A drone's battery tray is 5 mm laminate and sags under load. It needs a stiffener along each of its two long edges, which should also keep the battery from sliding off sideways.

Take the tray's underside as height zero and measure inward from its edge.
- Screws: M3 down through the tray, 8.5 mm in from the edge, 132 mm either side of the middle. Lock nuts go underneath.
- The battery's side is 2.5 mm in from the edge, and its base 7 mm up. Its edges are rounded to a 5 mm radius.
- Leg clamps under the tray leave 298 mm free along the edge.
- A 20 mm strap goes round battery, stiffener and tray.

A 3 g landing bends each stiffener with about 3.3 N·m at the middle. Forty a year; keep it cheap.

One stock section does both jobs: an equal angle, 19.05 x 1.6 mm, in 6063-T6. One leg lies flat under the tray and the other stands up past its edge. The upright reaches 17.4 mm above the tray's underside. The battery's flat side starts at 12 mm, above the rounded edge, so the two overlap by about 5 mm. It also gives the section its depth in bending.

The angle's section modulus is about 148 mm³, so 3.3 N·m gives 22 MPa, far below the alloy's yield. A flat strip of the same 1.6 mm would hardly stiffen the tray at all.

I saw it to 290 mm, which leaves 4 mm to the leg clamps at each end. Two 3.4 mm holes at ±132 mm, 10.5 mm from the angle's outer face, meet the tray's screws and leave 0.4 mm between the upright and the tray's edge. Sawing, drilling and deburring are nearly all the work it needs. The strap, though, is drawn tight over three of the angle's long edges: the outer corner, the upright's outer top edge and the flat leg's lower inner edge. Left square, they could chafe through what holds the battery, so I have them filed to a 0.5 mm radius. Filing their whole length needs no marking out.

The part in FreeCAD (millimetres):

```python
"""Tray rail.

The origin is the angle's outer bottom corner, midway along its length: 2 mm outside the tray's edge and 1.6 mm below its underside.
x runs inward, y up and z along the edge. RAIL_X (the angle's outer face) and RAIL_HOLE count from the tray's middle.
"""

import FreeCAD as App
import Part
from FreeCAD import Vector

M3_CLEAR = 3.4
RAIL, RAIL_WALL, RAIL_L, RAIL_X, RAIL_HOLE = 19.05, 1.6, 290, 88.5, (78, 132)
RAIL_ROUND, STRAP_EDGES = 0.5, [(0, 0), (0, RAIL), (RAIL, 0)]  # the strap is drawn tight over these edges

section = [(0, 0), (RAIL, 0), (RAIL, RAIL_WALL), (RAIL_WALL, RAIL_WALL), (RAIL_WALL, RAIL), (0, RAIL), (0, 0)]
profile = Part.makePolygon([Vector(x, y, -RAIL_L / 2) for x, y in section])
rail = Part.Face(profile).extrude(Vector(0, 0, RAIL_L))
rail = rail.makeFillet(RAIL_ROUND, [e for e in rail.Edges
                                    if (round(e.CenterOfMass.x, 2), round(e.CenterOfMass.y, 2)) in STRAP_EDGES])

holes = [Part.makeCylinder(M3_CLEAR / 2, RAIL_WALL + 2,
                           Vector(RAIL_X - RAIL_HOLE[0], -1, side * RAIL_HOLE[1]), Vector(0, 1, 0))
         for side in (-1, 1)]

result = rail.cut(holes)
Part.show(result)
```
